A setter turns this needle to choose how fast an air gripper closes. Depths run inward from the gripper's outer face.
- It screws in a holder with an M3 × 0.5 thread, from 2 mm outside to 2.1 deep, then a 3.4 mm bore to 6.0 deep. It can be fitted from the inner end.
- It acts on the rim of a 1 mm hole at 7.6 deep. Air arrives round it from the side.
- It must shut the hole, and two turns from shut leave a gap of about 0.13 mm². One turn more is the end of its travel.
- A 2 × 0.8 O-ring must seal it in the bore.
- 0.7 MPa must not push it out.
- It takes a 1.8 mm lock nut and a small screwdriver outside.
- Yearly quantity: 20,000.

Fine metering and tight shutting ask for different angles, so the tip has both. A 60° cone closes on the hole's rim. Ahead of it a taper of 2.5° a side does the metering: at two turns, 1 mm of lift, the gap is 0.044 mm wide and 0.13 mm² in area. The cone alone would reach that gap in a sixth of a turn. The taper is 1.8 mm long, so 0.3 mm of it is still in the hole at the full 1.5 mm lift.

A 3.34 mm collar carries the O-ring in a 2.1 mm groove, which squeezes it by 19 %. The collar is wider than the M3 thread, so pressure can only push it against the holder. Below it the stem thins to 1.8 mm and lets air reach the seat.

I turn it from C360 brass and nickel plate it. The outer end is plain, 2.2 mm across, with a 0.4 mm screwdriver slot.

CAD program (build123d, mm):

```python
"""Needle, drawn two turns open. z = 0 is the gripper's outer face and Z runs outward, so depths are negative."""

from math import radians, tan
from build123d import *

M3 = (3, 0.5)
FEED_D = 1
THROTTLE_DEPTH = 7.6
HOLDER_SHANK = 6
HOLDER_BORE, HOLDER_BORE_L = 3.4, 3.9
NEEDLE_TOP, NEEDLE_END_D, NEEDLE_END_L, NEEDLE_END_R = 6.3, 2.2, 1.3, 0.4
NEEDLE_SLOT_W, NEEDLE_SLOT_DEPTH = 0.4, 0.6
NEEDLE_OUT, NEEDLE_IN = 0.5, 1  # travel to wide open and to shut
COLLAR_D, COLLAR_LAND = HOLDER_BORE - 0.06, 0.8
NEEDLE_GROOVE_D, NEEDLE_GROOVE_W = 2.1, 1
NEEDLE_RELIEF_D, NEEDLE_RELIEF_W = 2.3, 1
STEM_D, CONE_ANGLE = 1.8, 30  # the cone shuts on the seat
TAPER_L, TAPER_ANGLE = 1.8, 2.5  # the taper ahead of it meters, and stays in the seat when wide open
COLLAR_TOP = HOLDER_BORE_L - HOLDER_SHANK - NEEDLE_OUT
COLLAR_BOTTOM = COLLAR_TOP - 2 * COLLAR_LAND - NEEDLE_GROOVE_W
CONE_SEAT = NEEDLE_IN - THROTTLE_DEPTH
CONE_BASE = CONE_SEAT + (STEM_D - FEED_D) / 2 / tan(radians(CONE_ANGLE))
TAPER_TIP, TAPER_TIP_D = CONE_SEAT - TAPER_L, FEED_D - 2 * TAPER_L * tan(radians(TAPER_ANGLE))
HANGING = (Align.CENTER, Align.CENTER, Align.MAX)


def half_section(points):
    """The half section of a round piece, from (radius, z) corners."""
    with BuildSketch(Plane.XZ) as section:
        Polygon(*points, align=None)
    return section.sketch


def rims(part, d, *heights):
    """The round edges of diameter d about Z at these heights."""
    return [edge for edge in part.edges().filter_by(GeomType.CIRCLE)
            if abs(2 * edge.radius - d) < 1e-4 and any((edge.arc_center - Vector(0, 0, z)).length < 1e-4 for z in heights)]


def ring(outer, bore, length):
    with BuildPart() as piece:
        with BuildSketch():
            Circle(outer / 2)
            Circle(bore / 2, mode=Mode.SUBTRACT)
        extrude(amount=length)
    return piece.part


thread_top, relief_top = NEEDLE_TOP - NEEDLE_END_L, COLLAR_TOP + NEEDLE_RELIEF_W
with BuildPart() as needle:
    revolve(half_section([
        (0, TAPER_TIP), (TAPER_TIP_D / 2, TAPER_TIP), (FEED_D / 2, CONE_SEAT), (STEM_D / 2, CONE_BASE),
        (STEM_D / 2, COLLAR_BOTTOM), (COLLAR_D / 2, COLLAR_BOTTOM), (COLLAR_D / 2, COLLAR_TOP),
        (NEEDLE_RELIEF_D / 2, COLLAR_TOP), (NEEDLE_RELIEF_D / 2, relief_top), (M3[0] / 2, relief_top),
        (M3[0] / 2, thread_top - (M3[0] - NEEDLE_END_D) / 2), (NEEDLE_END_D / 2, thread_top),
        (NEEDLE_END_D / 2, NEEDLE_TOP), (0, NEEDLE_TOP),
    ]), Axis.Z)
    fillet(rims(needle, NEEDLE_END_D, NEEDLE_TOP), NEEDLE_END_R)
    with Locations((0, 0, COLLAR_BOTTOM + COLLAR_LAND)):
        add(ring(HOLDER_BORE, NEEDLE_GROOVE_D, NEEDLE_GROOVE_W), mode=Mode.SUBTRACT)
    with Locations((0, 0, NEEDLE_TOP)):
        Box(NEEDLE_SLOT_W, M3[0], NEEDLE_SLOT_DEPTH, align=HANGING, mode=Mode.SUBTRACT)

result = needle.part
```
